A bundle of cables, 17 mm thick, rises from the turning deck of a welding robot toward its shoulder and must be held upright there. Measure heights from the deck, and depths from the back of the bought cable clamp. The clamp is 50 mm wide and 30 mm high; its two M6 screws stand 33 mm apart at height 52 and reach 6 mm past its back. The deck has two M6 holes, 28 mm apart and tapped 11 mm deep, at depth 48, in a milled seat 72 mm wide that ends at depth 62. Toward the clamp the seat stops at the deck's round rim, which lies at depth 11 under one side of a bracket 50 mm wide and at 24 under the other. Someone tugging at the cables can pull the clamp with 200 N, square to its back. We need 800 a year, for a shop with weld spatter.

The clamp needs an upright face and the deck a flat foot, so this is one angle, laser cut from 6 mm S235 and bent once. The thickness comes from the clamp's screws: they reach 6 mm past its back, and 6 mm of steel gives M6 a thread of its own diameter, so no nuts are needed.

The bracket is as wide as the clamp, 50 mm. Its upright is 68 mm high, which backs the whole clamp up to height 67. The foot ends at depth 60, inside the seat, and has two 6.6 mm holes. The bend has an inner radius equal to the thickness.

A tug of 200 N acts about 46 mm above the foot: 200 × 46 / (50 × 6² / 6) = 31 MPa, far below the yield of S235. Powder coating protects the steel, with the threads masked.

The model, in build123d:

```python
"""Cable bracket. The deck is z = 0; the clamp's back, where depths begin, is y = -6, and depths run toward +y."""

import math
from typing import NamedTuple
from build123d import *

CLEAR = {3: 3.4, 4: 4.5, 5: 5.5, 6: 6.6, 8: 9, 10: 11, 12: 13.5, 16: 18}


def spot(axis, u, v, h):
    return {"X": (h, u, v), "Y": (u, h, v), "Z": (u, v, h)}[axis[-1]]


def polar(r, angle, at=(0, 0)):
    return (at[0] + r * math.cos(math.radians(angle)), at[1] + r * math.sin(math.radians(angle)))


def grid(us, vs):
    return [(u, v) for u in us for v in vs]


def corners(*points):
    """An outline from its corners (u, v[, radius]), as the circles that round them, anticlockwise."""
    if sum(a[0] * b[1] - a[1] * b[0] for a, b in zip(points, [*points[1:], points[0]])) < 0:
        points = points[::-1]
    circles = []
    for before, (u, v, *r), after in zip([points[-1], *points], points, [*points[1:], points[0]]):
        arrive, leave = math.atan2(v - before[1], u - before[0]), math.atan2(after[1] - v, after[0] - u)
        turn = (leave - arrive + math.pi) % math.tau - math.pi
        r = math.copysign(r[0], turn) if r else 0
        circles.append((*polar(r / math.cos(turn / 2), math.degrees(arrive + turn / 2) + 90, (u, v)), r))
    return circles


def disc(d, at=(0, 0)):
    return [(*at, d / 2)]


CLAMP_W = 50
CLAMP_HOLES = (-16.5, 16.5)  # DIN 3015, group 3
BRACKET_T = 6
BRACKET_HOLES, BRACKET_FOOT, BRACKET_CLAMPS = grid((-14, 14), (42,)), 54, (172, 52)


def plane(axis, h):
    """The sketch plane across an axis at height h: (y, z) across X, (x, z) across Y, (x, y) across Z."""
    return {"X": Plane.YZ.offset(h), "Y": Plane.XZ.offset(-h), "Z": Plane.XY.offset(h)}[axis[-1]]


def tangents(circles):
    """The straight runs from each circle to the next: start, end, and the angle of their outward normal."""
    runs = []
    for (u0, v0, r0), (u1, v1, r1) in zip(circles, [*circles[1:], circles[0]]):
        out = math.atan2(v1 - v0, u1 - u0) - math.acos((r0 - r1) / math.hypot(u1 - u0, v1 - v0))
        runs.append((polar(r0, math.degrees(out), (u0, v0)), polar(r1, math.degrees(out), (u1, v1)), out))
    return runs


def contour(axis, h, circles):
    """A sketch drawn anticlockwise round circles (u, v, r) like a belt; a negative r is a hollow corner."""
    runs = tangents(circles)
    with BuildSketch(plane(axis, h)) as sketch:
        with BuildLine():
            for (u, v, r), (_, arrive, before), (leave, end, after) in zip(circles, [runs[-1], *runs], runs):
                if r:
                    turn = (after - before) % math.tau - math.tau * (r < 0)
                    ThreePointArc(arrive, polar(r, math.degrees(before + turn / 2), (u, v)), leave)
                Line(leave, end)
        make_face()
    return sketch.sketch


def shape(axis, h, outline):
    if len(outline) > 1:
        return contour(axis, h, outline)
    with BuildSketch(plane(axis, h)) as sketch:
        with Locations(outline[0][:2]):
            Circle(outline[0][2])
    return sketch.sketch


def pad(axis, outline, h0, h1, taper=0, edge=0, mode=Mode.ADD):
    """Extrudes an outline from h0 to h1, with draft, and rounds its far edge."""
    way = Vector(spot(axis, 0, 0, h1 - h0)).normalized()
    with BuildPart() as feature:
        extrude(shape(axis, h0, outline), abs(h1 - h0), dir=way)
        if taper:
            draft(feature.faces().sort_by(Axis((0, 0, 0), way))[1:-1], Plane(spot(axis, 0, 0, h0), z_dir=way), taper)
        if edge:
            fillet(feature.faces().sort_by(Axis((0, 0, 0), way))[-1].edges(), edge)
    add(feature.part, mode=mode)


class Angle(NamedTuple):
    """A bent bracket: the foot lies on z = 0 and runs toward +y; the upright stands behind y = 0."""
    t: float
    width: float
    foot: float
    height: float
    in_foot: list
    in_upright: list
    screws: list
    thread: int
    corner: float = 0  # radius at the upright's top


WAIST_BRACKET, CABLE_BRACKET = (Angle(BRACKET_T, CLAMP_W, BRACKET_FOOT, z + 16, [disc(CLEAR[6], at) for at in BRACKET_HOLES], [], grid(CLAMP_HOLES, (z,)), 6) for z in BRACKET_CLAMPS)
a = CABLE_BRACKET

with BuildPart() as bracket:
    pad("X", corners((a.foot, 0), (a.foot, a.t), (0, a.t, a.t), (0, a.height), (-a.t, a.height), (-a.t, 0, 2 * a.t)), -a.width / 2, a.width / 2)
    pad("Y", corners((-a.width / 2, 0), (a.width / 2, 0), (a.width / 2, a.height, a.corner), (-a.width / 2, a.height, a.corner)), -a.t, a.foot, mode=Mode.INTERSECT)
    for opening in a.in_foot:
        pad("Z", opening, 0, a.t, mode=Mode.SUBTRACT)
    for opening in a.in_upright + [disc(a.thread, at) for at in a.screws]:
        pad("Y", opening, -a.t, 0, mode=Mode.SUBTRACT)

result = bracket.part
```
